This is the floor of a six-armed drone's body; arms, legs and battery hang on it. Places are x, y in mm from its centre; arms point to 0°, 60° and so on.
- Arm clamps: M5 through-bolts at radius 140 and 184 along each arm, 26 to each side. Each arm pulls outward with 3.6 kN.
- Legs: M6 at (±120, ±85) and (±120, ±131).
- Circuit board: M3 screws from above (±56, ±32).
- Battery: M4 screws from below (±45, ±65), (−101, ±18).
- Canopy brackets: M3 at radius 170, ±7 aside, at 30°, 150°, 210°, 330°.
- Plug 36 × 16 at (0, −124), M3 at ±26.
- Buttons: M16 (0, −158), M7 (−36, −166).
- Grommets 20: (±102, −59), (−102, 59). Gland M25: (102, 59). Aerial M6: (−166, −62).
- Canopy skirt: hexagon, 190.6 to its sides, corners at the arms, rounded 37.6. A 3.7 edge seal needs 30 % squeeze.
- 120 a year.

Nearly everything here is a hole in one plane, so the piece is a flat 3 mm sheet of 6061, laser-cut. Threads and the close holes for pressed-in nuts and standoffs are made afterwards in a jig.

The outline follows the skirt. At 188 mm from centre to side it leaves a gap of 2.6, which squeezes the 3.7 seal by 30 %. Corners are rounded 35, so that the gap stays even round them.

I leave the middle closed. The plate then keeps rain and engine heat out, and the six pulls of 3.6 kN balance each other straight across it.

Three millimetres also gives an M3 thread six turns, enough for brackets and the plug, so these need no nuts. Legs and arms get plain clearance holes, 6.6 and 5.5, because their screws pass through into threads or nuts beyond. The plug's opening is 0.5 larger than its body on each side.

The part in CadQuery (millimetres):

```python
"""Bottom plate."""

import math
import cadquery as cq

ARMS = 6
PLATE_T = 3
CLEAR = {5: 5.5, 6: 6.6}  # clearance holes
CLINCH = {4: (5.4, 7.9, 2)}  # self-clinching nuts: hole, body and height
FLOOR_FLAT = 188
CLAMP_R = 162
CLAMP_BOLTS = [(x, y) for x in (-22, 22) for y in (-26, 26)]
GROMMET_HOLE = 20
BOTTOM_GROMMETS = [(-102, -59), (102, -59), (-102, 59)]
GLAND_R = 118
GLAND_HOLE = 25.4
STANDOFF_D = 4.2
PDB_SCREWS = [(x, y) for x in (-56, 56) for y in (-32, 32)]
GENERATOR_INLET = 30
SOCKET_AT = (0, -124)
SOCKET_BODY = (36, 16)
SOCKET_SCREW = 26
BUTTON_AT, BUTTON_HOLE = (-36, -166), 7.2  # arming button
STOP_BUTTON_AT = (0, -158)
STOP_HOLE = 16.2
WHIP_AT = (-166, -62)
CANOPY_FLAT = 193
CANOPY_CORNER = 40
BRACKET_ANGLES = [30, 150, 210, 330]
BRACKET_FEET = [(170, -7), (170, 7)]
STRUT_X = 120
STRUT_Y = 108
FOOT_SCREW = 23
TRAY_SCREWS = [(x, y) for x in (-45, 45) for y in (-65, 65)]
GATE_SCREWS = [(-101, -18), (-101, 18)]


def sin(degrees):
    return math.sin(math.radians(degrees))


def cos(degrees):
    return math.cos(math.radians(degrees))


def turned_by(angle, points, shift=0):
    """Points moved along x by shift, then turned about z."""
    return [((x + shift) * cos(angle) - y * sin(angle), (x + shift) * sin(angle) + y * cos(angle)) for x, y in points]


ARM_ANGLES = [360 / ARMS * k for k in range(ARMS)]
STRUTS = [(sx, sy) for sy in (-1, 1) for sx in (-1, 1)]
FRAME_BOLTS = [p for a in ARM_ANGLES for p in turned_by(a, CLAMP_BOLTS, CLAMP_R)]
LEG_SCREWS = [(sx * STRUT_X, sy * STRUT_Y + y) for sx, sy in STRUTS for y in (-FOOT_SCREW, FOOT_SCREW)]
BRACKET_SCREWS = [p for a in BRACKET_ANGLES for p in turned_by(a, BRACKET_FEET)]
SOCKET_SCREWS = [(SOCKET_AT[0] + x, SOCKET_AT[1]) for x in (-SOCKET_SCREW, SOCKET_SCREW)]


def make_bottom_plate():
    plate = (
        cq.Workplane("XY")
        .polygon(ARMS, 2 * FLOOR_FLAT / cos(180 / ARMS))
        .extrude(PLATE_T)
        .edges("|Z")
        .fillet(CANOPY_CORNER - CANOPY_FLAT + FLOOR_FLAT)
    )
    socket = (
        cq.Workplane("XY")
        .center(*SOCKET_AT)
        .rect(SOCKET_BODY[0] + 1, SOCKET_BODY[1] + 1)
        .extrude(PLATE_T)
        .edges("|Z")
        .fillet(2)
    )
    plate = plate.cut(socket)
    for places, d in [(BOTTOM_GROMMETS, GROMMET_HOLE), (turned_by(GENERATOR_INLET, [(GLAND_R, 0)]), GLAND_HOLE), (LEG_SCREWS + [WHIP_AT], CLEAR[6]),
                      ([BUTTON_AT], BUTTON_HOLE), ([STOP_BUTTON_AT], STOP_HOLE), (PDB_SCREWS, STANDOFF_D), (TRAY_SCREWS + GATE_SCREWS, CLINCH[4][0]),
                      (FRAME_BOLTS, CLEAR[5]), (BRACKET_SCREWS + SOCKET_SCREWS, 3)]:
        plate = plate.faces(">Z").workplane(origin=(0, 0, PLATE_T)).pushPoints(places).hole(d)
    return plate


result = make_bottom_plate()
```
